Inside a humanoid's head, one bracket holds both main sensors on the neck. Heights are on the robot's datum, y points back from the neck's axis, x sideways.

- Neck: Ø30, top at z = 1205, four M4 threads on Ø22 at 45°, and a Ø14 cable bore.
- Lidar: 65 x 65 mm, 265 g, hung upside down from z = 1313.75 with its centre at y = 8.3. Four M3 threads at x = ±24 and 18 mm before and behind its centre. It looks out all round from 36 mm below its mounting face, and must see at least 52° down straight ahead.
- Depth camera: 72 g, back face at y = -30, two M3 threads at x = ±22.5, z = 1285.
- Face and helmet meet at y = -30. They have no other hold than the bracket, which carries both by their screws at x = ±51, z = 1248 and x = ±54.5, z = 1268, and should stay steady.

Yearly need: 3,000.

Neck, camera and lidar ask for three flat faces, one level, one upright and one level again. A single strip of sheet with two bends gives all three. At 3,000 a year, cutting by laser and bending needs no special tooling. I use 2.5 mm 5052-H32, which bends to a 2.5 mm inside radius without cracking.

The upright stands right in front of the lidar, so it has a window between two legs. The window's lowest edge is at z = 1218. From the lidar's eye at 1277.75 that is 60 mm down over 38 mm forward, or 57°, against the 52° asked. The window's top edge is at z = 1266, 11.75 mm under the eye and 35.8 mm ahead of it, so straight ahead the upright hides all that lies higher than 18° below level. There the depth camera has to keep watch.

Ears on the upright reach out to the four head screws and are clamped between face and helmet, which the bracket carries that way. They don't stop the roof from nodding as the robot walks: only the sheet of foot and legs does. The sensors' 0.34 kg, 80 mm above the foot, push with 3.3 N for each g of jolt fore and aft. Taken as a strip 36 mm wide (I = 47 mm⁴), the upright and 21 mm of free foot then tilt by 0.0032 + 0.0017 rad, or about 0.3°, and face and helmet add to that. How far the roof nods on the walk is still to be measured. The foot is narrow, to stay inside the neck's opening. Every hole is cut in the flat.

The model, in CadQuery:

```python
"""Head carrier. Bent sheet on the neck: the lidar hangs under its roof and looks through its window and the face; the camera is on its front."""

import math
import cadquery as cq

CLEARANCE = {2: 2.4, 2.5: 2.9, 3: 3.4, 4: 4.5, 5: 5.5, 6: 6.6}


def polar(radius, angles):
    return [(radius * math.cos(math.radians(a)), radius * math.sin(math.radians(a))) for a in angles]


def belt(workplane, circles):
    """The outline that runs anticlockwise round circles (u, v, r). A negative r is an inside corner."""
    normals = []
    for (u, v, r), (p, q, s) in zip(circles, circles[1:] + circles[:1]):
        normals.append(math.atan2(q - v, p - u) - math.acos((r - s) / math.hypot(p - u, q - v)))

    def on(c, a):
        return (c[0] + c[2] * math.cos(a), c[1] + c[2] * math.sin(a))

    outline = workplane.moveTo(*on(circles[-1], normals[-1]))
    for k, c in enumerate(circles):
        a, b = normals[k - 1], normals[k]
        sweep = (b - a) % math.tau if c[2] > 0 else -((a - b) % math.tau)
        outline = outline.lineTo(*on(c, a)).threePointArc(on(c, a + sweep / 2), on(c, b))
    return outline.close()


HEAD_PARTING = -30

NECK_D, NECK_BORE, NECK_TOP, NECK_SCREWS = 30, 14, 1205, polar(11, range(45, 360, 90))
CARRIER_T, CARRIER_ROOF = 2.5, 1315
CARRIER_FRONT = HEAD_PARTING + CARRIER_T / 2
LIDAR_WINDOW = [(5, 1222, 4), (32, 1252, 4), (34, 1262, 4), (-34, 1262, 4), (-32, 1252, 4), (-5, 1222, 4)]
LIDAR_Y, LIDAR_HOLES = 8.3, [(x, y) for x in (-24, 24) for y in (-18, 18)]
CAMERA_Z, CAMERA_HOLES = 1285, [(x, 0) for x in (-22.5, 22.5)]
EARS = [(51, 1248), (54.5, 1268)]


def bent_strip():
    """Sheet bent square twice, with an inside radius of its thickness."""
    t, top = CARRIER_T, CARRIER_ROOF + CARRIER_T / 2
    return (
        cq.Workplane("YZ")
        .moveTo(13, NECK_TOP)
        .lineTo(HEAD_PARTING + 2 * t, NECK_TOP)
        .tangentArcPoint((-2 * t, 2 * t))
        .lineTo(HEAD_PARTING, top - 2 * t)
        .tangentArcPoint((2 * t, 2 * t))
        .lineTo(31.5, top)
        .lineTo(31.5, top - t)
        .lineTo(HEAD_PARTING + 2 * t, top - t)
        .tangentArcPoint((-t, -t))
        .lineTo(HEAD_PARTING + t, NECK_TOP + 2 * t)
        .tangentArcPoint((t, -t))
        .lineTo(13, NECK_TOP + t)
        .close()
        .extrude(60, both=True)
    )


def carrier_outline():
    """As seen from the front."""
    half = [(17.5, NECK_TOP - 12, 1), (22.5, NECK_TOP + 6, -4), *((x, z, 4.2) for x, z in EARS), (33, 1280, -5), (27, CARRIER_ROOF + 13, 1)]
    return half + [(-x, z, r) for x, z, r in half[::-1]]


def carrier_holes():
    """For each leg of the carrier, its holes as (x, y or z, d)."""
    return [[(0, 0, NECK_BORE), *((u, v, CLEARANCE[4]) for u, v in NECK_SCREWS)],
            [*((u, CAMERA_Z + v, CLEARANCE[3]) for u, v in CAMERA_HOLES), *((x * k, z, 3.2) for x, z in EARS for k in (1, -1))],
            [(0, 0, NECK_D), *((u, LIDAR_Y + v, CLEARANCE[3]) for u, v in LIDAR_HOLES)]]


foot = cq.Workplane("XY", origin=(0, 0, NECK_TOP + CARRIER_T / 2))
front = cq.Workplane("XZ", origin=(0, CARRIER_FRONT, 0))
roof = cq.Workplane("XY", origin=(0, 0, CARRIER_ROOF))

carrier = bent_strip().intersect(belt(cq.Workplane("XZ"), carrier_outline()).extrude(40, both=True))
carrier = carrier.cut(belt(cq.Workplane("XZ", origin=(0, CARRIER_FRONT, 0)), LIDAR_WINDOW).extrude(CARRIER_T, both=True))
for leg, holes in zip((foot, front, roof), carrier_holes()):
    for u, v, d in holes:
        leg = leg.moveTo(u, v).circle(d / 2)
    carrier = carrier.cut(leg.extrude(CARRIER_T, both=True))

result = carrier
```
